Background: two equal gears take a robot reducer's motor torque from a central pinion to two cranks, at 2:1.

- Pinion: 12 teeth, module 1.5, 20°, profile shift +0.35, 8 mm wide; centre distance 27.5 mm
- Crank spline: 12 teeth, module 1, 20°, 11.9 mm over the tips, 9.5 mm at the root; light push fit, no play
- Circlips hold the gear on both faces, 6 mm apart
- Pocket around it: 45 mm across
- Load: 10.3 N m in an emergency stop; about 1,480 rpm in normal running
- Both gears of a reducer must have their outer teeth in the same position relative to the spline, or the cranks fight each other
- 3,000 a year, in pairs

Twice the pinion's teeth makes 24, and with no shift of its own the pair meets at 27.5 mm. The gear is 39 mm across and 6 mm wide. In the stop each tooth sees 10.3 / 0.0183 = 560 N, about 180 MPa in bending, which case-hardened 16MnCr5 carries easily.

The blank is turned from bar, broached, hobbed, hardened and ground on its faces. Thinning the teeth by 0.04 mm leaves running play.

Timing is the real problem. A blind hole, 2 mm wide and 2 mm deep at radius 12 mm, sets the blank under the broach, in line with a tooth of the bore and a gap of the outer teeth. The two gears of a reducer are then hobbed together on one splined arbor with their holes in line, so any small error is the same in both.

CAD program (CadQuery, mm):

```python
"""Planet gear."""

import math
import cadquery as cq

MODULE = 1.5
PLANET_TEETH = 24
PRESSURE_ANGLE = 20
TOOTH_THINNING = 0.04  # on each gear, for backlash
BREAK = 0.3  # chamfer on the blank's edges, at the rim and the bore
TAPER_BORE = 12
PLANET_W = 6
SPLINE_TEETH = 12
SPLINE_MODULE = 1
TIMING_D, TIMING_R, TIMING_DEPTH = 2, 12, 2
PLANET_D = MODULE * (PLANET_TEETH + 2)
SPLINE_BORE = SPLINE_MODULE * (SPLINE_TEETH - 2) + 0.4


def polar(radius, angle):
    return radius * math.cos(math.radians(angle)), radius * math.sin(math.radians(angle))


def flank(module, teeth, shift, thinning, tip_d):
    """(radius, degrees from the tooth's middle) along an involute flank, from the base circle to the tip."""
    pressure = math.radians(PRESSURE_ANGLE)
    base = module * teeth / 2 * math.cos(pressure)
    half = (math.pi / 2 + 2 * shift * math.tan(pressure) - thinning / module) / teeth + math.tan(pressure) - pressure
    last = math.sqrt((tip_d / 2 / base) ** 2 - 1)
    return [(base * math.hypot(1, roll), math.degrees(half - roll + math.atan(roll))) for roll in (last * math.sqrt(k / 6) for k in range(7))]


def toothed(module, teeth, tip_d, root_d, shift=0, thinning=0):
    """The outline of a gear or spline, with a gap on +x."""
    side = flank(module, teeth, shift, thinning, tip_d)
    root, foot, step = root_d / 2, side[0][1], 360 / teeth
    outline = cq.Workplane("XY").moveTo(*polar(root, step / 2 - foot))
    for middle in ((k + 0.5) * step for k in range(teeth)):
        rising, falling = ([polar(r, middle + way * a) for r, a in side] for way in (-1, 1))
        outline = (
            outline.lineTo(*rising[0])
            .spline(rising[1:], includeCurrent=True)
            .threePointArc(polar(tip_d / 2, middle), falling[-1])
            .spline(falling[-2::-1], includeCurrent=True)
            .lineTo(*polar(root, middle + foot))
            .threePointArc(polar(root, middle + step / 2), polar(root, middle + step - foot))
        )
    return outline.close()


blank = (
    cq.Workplane("XY")
    .circle(PLANET_D / 2)
    .circle(SPLINE_BORE / 2)
    .extrude(PLANET_W)
    .edges("%CIRCLE")
    .chamfer(BREAK)
)
teeth = toothed(MODULE, PLANET_TEETH, PLANET_D + 0.2, MODULE * (PLANET_TEETH - 2.5), thinning=TOOTH_THINNING).extrude(PLANET_W)
spline = toothed(SPLINE_MODULE, SPLINE_TEETH, TAPER_BORE, SPLINE_BORE - 0.4).extrude(PLANET_W)
timing = cq.Workplane("XY").center(-TIMING_R, 0).circle(TIMING_D / 2).extrude(TIMING_DEPTH)

result = blank.intersect(teeth).cut(spline).cut(timing)
```
